- Holds a hydraulic end buffer at the edge of a robot's head plate. One sits at the upper edge, one at the lower.
- Head plate: aluminium, 20 mm thick, two M10 threads in the middle of its edge, 24 apart. The lower edge gives a flat only 46 mm wide.
- The moving column passes 43.5 mm from the plate's face.
- Buffer: M33x1.5, axis parallel to that face and 21 mm from it, lock nut 39.6 across behind. At the dead stop its unthreaded front, 15 long, is sunk in the holder.
- The striking face lies 15 mm beyond the plate's edge. Weld seams on the striking parts come close to it on the column's side.
- Stopping force: up to 12.6 kN along the buffer, toward the plate.
- 120 a year.

The force acts 31 mm from the middle of the plate, so it tries to tip the holder over the plate's edge. I make the holder an angle. A 15 mm flange lies on the edge under two M10 screws, and a heel runs 35 mm down the plate's face and bears against it. That keeps the prying off the aluminium edge.

It is sawn from S235 flat bar, the step milled, then drilled and tapped. The width is 44 mm, to fit the 46 mm flat. The heel is 41 mm thick and leaves 2.5 mm to the column. The thinnest wall beside the engaged M33 thread is 3.5 mm; at the mouth the chamfer leaves 1.5 mm, where the buffer has no thread.

The whole holder is 50 mm high, so 35 mm of thread engages: 12,600 / (π x 33 x 35) = 3.5 N/mm² on the thread's cylinder. A 2 mm chamfer on the column's side clears weld seams with a leg of up to 2.5 + 2 = 4.5 mm; a leg of 5 mm would touch at the dead stop, so the striking parts' drawings must limit the seams there to a leg of 4 mm at most.

The part in CadQuery (millimetres):

```python
"""Stop dog. Its flange is screwed to the head plate's edge; its heel holds the buffer and bears on the plate's face."""

import cadquery as cq

CLEARANCE = {3: 3.4, 4: 4.5, 5: 5.5, 6: 6.6, 8: 9, 10: 11, 12: 13.5}
PLATE_T = 20
BUFFER_D = 33
BUFFER_AXIS, BUFFER_HOLDER_H = 21, 41  # the buffer's axis and the heel's outer side, from the head plate's face
DOG_T, DOG_W, DOG_L, DOG_H, DOG_CHAMFER, DOG_SCREWS = 15, 44, 60, 50, 2, 24
DOG_AXIS, DOG_OUT = PLATE_T / 2 + BUFFER_AXIS, PLATE_T / 2 + BUFFER_HOLDER_H

heel = DOG_T - DOG_H
plate = cq.Workplane("XY", origin=(0, 0, heel)).box(DOG_W, PLATE_T, -heel, centered=(True, True, False))

dog = (
    cq.Workplane("XY", origin=(0, -DOG_OUT, heel))
    .box(DOG_W, DOG_L, DOG_H, centered=(True, False, False))
    .edges("<Y and >Z")
    .chamfer(DOG_CHAMFER)  # clears the weld seams on the striking parts
    .cut(plate)
    .faces(">Z")
    .workplane(origin=(0, 0, 0))
    .rarray(DOG_SCREWS, 1, 2, 1)
    .hole(CLEARANCE[10])
    .faces(">Z")
    .workplane(origin=(0, -DOG_AXIS, 0))
    .hole(BUFFER_D)
)

result = dog
```
